We need 1,000 rings a year to close the front of a robot's forearm gearbox, clamp the outer rings of its two main bearings and hold the oil seal round the turning spindle. From the casing's front face, the 140 mm bearing bore holds the outer ring 4 mm deep, with a 0.5 mm shim of 130 × 140 mm on it, and eight M4 threads, 11 mm deep, stand on a 150 mm circle; the spindle is 116 mm thick at its 116 × 134 × 9 mm seal, and its 155 mm flange begins 12 mm in front of the face. The forearm and its load tip the bearings with 300 N m, and the bearings' inner rings, up to 121 mm across, must turn free.

The ring has a clamping lip, a seal seat and a screw flange, all concentric, so it is turned from 42CrMo4 tube in the lathe and drilled afterwards.

The lip is 139.9 mm outside and 130 mm inside, and touches only the outer ring through its shim. It reaches 3.53 mm into the bore. With the 0.5 mm shim that is 0.03 mm more than the gap, so the bearings are nipped before the flange seats.

The flange is 11 mm thick. That takes the 9 mm seal in a 134 mm seat with a 2 mm ledge behind it, and leaves 1 mm to the turning flange. The screw heads are therefore sunk 4.5 mm. The most heavily loaded screw sees 4 × 300/(8 × 0.15) = 1,000 N, well under its preload. An outside diameter of 161 mm leaves 1.7 mm of wall beyond the counterbores.

The part in FreeCAD (millimetres):

```python
"""J4 retainer. z runs forward along the spindle's axis, and the casing's front face lies on z = 262."""

import math
import FreeCAD as App
import Part
from FreeCAD import Vector

CLEARANCE = {3: 3.4, 4: 4.5, 5: 5.5, 6: 6.6, 8: 9, 10: 11, 12: 13.5, 16: 18}
SEAT_PLAY = 0.1  # comes off a spigot that slides into a milled seat of over 100
SHIM, NIP = 0.5, 0.03  # shims are picked to fit: under a gear for its backlash, under a bearing cap so much thicker than the gap


def polar(radius, angle):
    return radius * math.cos(math.radians(angle)), radius * math.sin(math.radians(angle))


def circle_of(count, diameter, start=0):
    return [polar(diameter / 2, start + 360 * k / count) for k in range(count)]


def turned(profile):
    """A profile of (radius, height) revolved about the z axis."""
    points = [Vector(r, 0, z) for r, z in profile]
    face = Part.Face(Part.makePolygon(points + points[:1]))
    return face.revolve(Vector(0, 0, 0), Vector(0, 0, 1), 360)


ELBOW_NOSE = 262
J4_BEARING = (110, 140, 16)
J4_SEAL = (116, 134, 9)
J4_BEARING_X = 226
RETAINER_SPOTS = circle_of(8, 150, 22.5)
J4_BEARING_END = J4_BEARING_X + 2 * J4_BEARING[2]
RETAINER_END = 273

start = J4_BEARING_END + SHIM - NIP
spigot_r = (J4_BEARING[1] - SEAT_PLAY) / 2
flange_r = 161 / 2
bore_r = 130 / 2
seal_r = J4_SEAL[1] / 2
seal_floor = RETAINER_END - J4_SEAL[2]
edge = 0.6  # lead-in chamfer on the square corners

J4_RETAINER = [
    (bore_r + edge, start),
    (spigot_r - edge, start),
    (spigot_r, start + edge),
    (spigot_r, ELBOW_NOSE),
    (flange_r - edge, ELBOW_NOSE),
    (flange_r, ELBOW_NOSE + edge),
    (flange_r, RETAINER_END - edge),
    (flange_r - edge, RETAINER_END),
    (seal_r + edge, RETAINER_END),
    (seal_r, RETAINER_END - edge),
    (seal_r, seal_floor),
    (bore_r + edge, seal_floor),
    (bore_r, seal_floor - edge),
    (bore_r, start + edge),
]

# clearance holes for M4 screws, with a round pocket for each head
cuts = []
for x, y in RETAINER_SPOTS:
    top = Vector(x, y, RETAINER_END)
    cuts.append(Part.makeCylinder(CLEARANCE[4] / 2, 11 + 0.5, top, Vector(0, 0, -1)))
    cuts.append(Part.makeCylinder(7.5 / 2, 4.5, top, Vector(0, 0, -1)))

result = turned(J4_RETAINER).cut(cuts)
Part.show(result)
```
